Air and signals for a robot's gripper leave the forearm at one small panel on its top. This part is the panel.

Datum: its centre; x along the forearm.
- Seat: a flat recess of 153 × 55 mm with 6.5 mm corners, and M4 threads at (−68, ±21) and (66, ±21).
- Opening under it, left as cast, for nuts and hoses: from x = −35 to −7 it is 48 mm wide, with 10 mm corners; behind that it narrows to 26 mm and ends at −69.
- To be mounted: one M16 × 1 signal socket (nut 20 mm across flats, plug 22 mm in diameter) and two M15 × 1 air elbows (nuts 19 mm, hexagons 17 mm). All are clamped by a nut from below.
- Plug and hoses are fitted by hand, and tug at the panel as the wrist turns.
- 400 a year.

The opening's shape settles where things go. Its wide part takes the two air elbows side by side, at (−21, ±12): with a flat turned outwards, their nuts reach 21.5 mm from the middle, and 24 mm are available. At y = ±14 half a millimetre would be left, which is too little: the play of the elbows and of the panel's screws in their holes can take all of it, and the cast edge may stray by as much again. At ±12 the nuts have 2.5 mm, and still 1 mm if one stops with a corner outwards. No spanner fits in there, so they are tightened before the panel goes on. The signal socket goes into the narrow tail at (−54, 0), where its nut needs only 10 mm to each side. Between the plug and the nearest elbow some 15 mm remain for fingers.

Holes are 16.5 and 15.5 mm, half a millimetre over the threads. The outline is 152 × 54 mm, so it drops into the recess with 0.5 mm all round, and four 4.5 mm holes take the screws.

I use 3 mm 5052 sheet. The forearm backs the panel round the opening, but only against a push. An outward tug bends it between the two rows of screws, 134 mm apart: 100 N at the elbows makes 3.1 Nm, which is 88 MPa in the 23 mm of width that their holes leave. The sheet, in temper H32, yields at about 190 MPa. It is laser-cut in one go, without threads or bends, and painted.

CAD program (FreeCAD, mm):

```python
"""User plate. Its underside lies on z = 0, and its centre, the brief's datum, at x = -217: x counts from the wrist's centre."""

import FreeCAD as App
import Part
from FreeCAD import Vector


def grid(us, vs):
    return [(u, v) for u in us for v in vs]


def both(v):
    return (-v, v)


def rect(wide, high, r, thick, at=(0, 0)):
    box = Part.makeBox(wide, high, thick, Vector(at[0] - wide / 2, at[1] - high / 2, 0))
    corners = [e for e in box.Edges if e.BoundBox.ZLength > thick / 2]
    return box.makeFillet(r, corners)


CLEAR = {3: 3.4, 4: 4.5, 5: 5.5, 6: 6.6, 8: 9, 10: 11, 12: 13.5, 16: 17.5}
ELBOW_THREAD = 15
PANEL_PLAY = 0.5
USER_THICK = 3
USER_PLATE = rect(152, 54, 6, USER_THICK, (-217, 0))
USER_SCREWS = grid((-285, -151), both(21))
USER_SOCKET, USER_SOCKET_HOLE, USER_PORTS = (-271, 0), 16.5, grid([-238], both(12))


def holes(places, d):
    return [Part.makeCylinder(d / 2, USER_THICK + 2, Vector(u, v, -1)) for u, v in places]


piece = USER_PLATE.cut([
    *holes([USER_SOCKET], USER_SOCKET_HOLE),
    *holes(USER_PORTS, ELBOW_THREAD + PANEL_PLAY),
    *holes(USER_SCREWS, CLEAR[4]),
])

result = piece
Part.show(result)
```
